- Locks the sliding lid of a towed underwater vehicle. One person in wet gloves must work it without tools.
- From the lid's top face downward it meets: the 3 mm steel lid, with a slot 6.6 wide and 10.6 long; a 6 mm plastic skin with a 6.6 hole; a 16 mm steel bar tapped M6 right through.
- A 4 × 45 mm dowel pin serves as its turning bar. It sits off centre: it stands out 20 mm on one side only, and ends 33 from the axis.
- It keeps the lid, 8.6 kg, from sliding forward when the vehicle hangs nose down: about 85 N.
- Hand effort: up to 80 N, some 25 mm from the axis.
- Sea water, opened every day at sea.
- 12 a year.

Gloves and cold hands want something tall, so the head is 26 mm across and 38 high, with the pin 17 above the lid. A reamed hole of 3.98 holds the 4 mm pin by press fit. The head also covers the lid's slot all round.

The M6 stud is 22 long. Lid and skin take 9, which leaves 13 in the bar, over two diameters of thread and still inside its 16.

A 2 mm relief under the head, 4.6 in diameter, lets the thread run out and the head seat flat. It is the weakest section. 80 N at 25 mm is 2 N·m, which pulls about 2 / (0.2 × 0.006) = 1.7 kN, or 100 MPa on 16.6 mm², and about 135 with the thread's share of the twist. Annealed 316 bears 205. Friction under that pull holds the lid's own 85 N.

The bar is 316 too, and dry threads of stainless steel on stainless steel gall when they are turned under load every day. A seized knob would keep the lid shut. So the stud gets anti-seize grease for sea water before its first use, and again whenever the thread looks dry. At a friction of 0.1, with the head rubbing at a mean radius of 8 mm, 2 N·m then pulls about 1.6 kN, and 0.1 × 1.6 kN = 160 N still holds the lid.

Head and stud are turned from one bar, so nothing can unscrew between them. The top has a pocket, 18 across and 12 deep.

CAD program (CadQuery, mm):

```python
"""Lid knob."""

import cadquery as cq

KNOB_D = 26
KNOB_H = 38
KNOB_STUD = 22  # greased with anti-seize for sea water: the bar is 316 too
KNOB_POCKET = (18, 12)
TOMMY_D = 4
TOMMY_Z = 17
SEAT_PRESS = 0.02
STUD_D = 6
GROOVE_D, GROOVE_W = 4.6, 2
LEAD_IN = 0.8

# Half section as (radius, z): stud, groove, head and pocket
profile = [
    (0, -KNOB_STUD),
    (STUD_D / 2 - LEAD_IN, -KNOB_STUD),
    (STUD_D / 2, -KNOB_STUD + LEAD_IN),
    (STUD_D / 2, -GROOVE_W),
    (GROOVE_D / 2, -GROOVE_W),
    (GROOVE_D / 2, 0),
    (KNOB_D / 2 - LEAD_IN, 0),
    (KNOB_D / 2, LEAD_IN),
    (KNOB_D / 2, KNOB_H - LEAD_IN),
    (KNOB_D / 2 - LEAD_IN, KNOB_H),
    (KNOB_POCKET[0] / 2 + LEAD_IN, KNOB_H),
    (KNOB_POCKET[0] / 2, KNOB_H - LEAD_IN),
    (KNOB_POCKET[0] / 2, KNOB_H - KNOB_POCKET[1]),
    (0, KNOB_H - KNOB_POCKET[1]),
]

knob = cq.Workplane("XZ").polyline(profile).close().revolve(360, (0, 0), (0, 1))

# Reamed cross hole for the tommy bar
tommy_hole = (
    cq.Workplane("YZ", origin=(0, 0, TOMMY_Z))
    .circle((TOMMY_D - SEAT_PRESS) / 2)
    .extrude(KNOB_D, both=True)
)

result = knob.cut(tommy_hole)
```
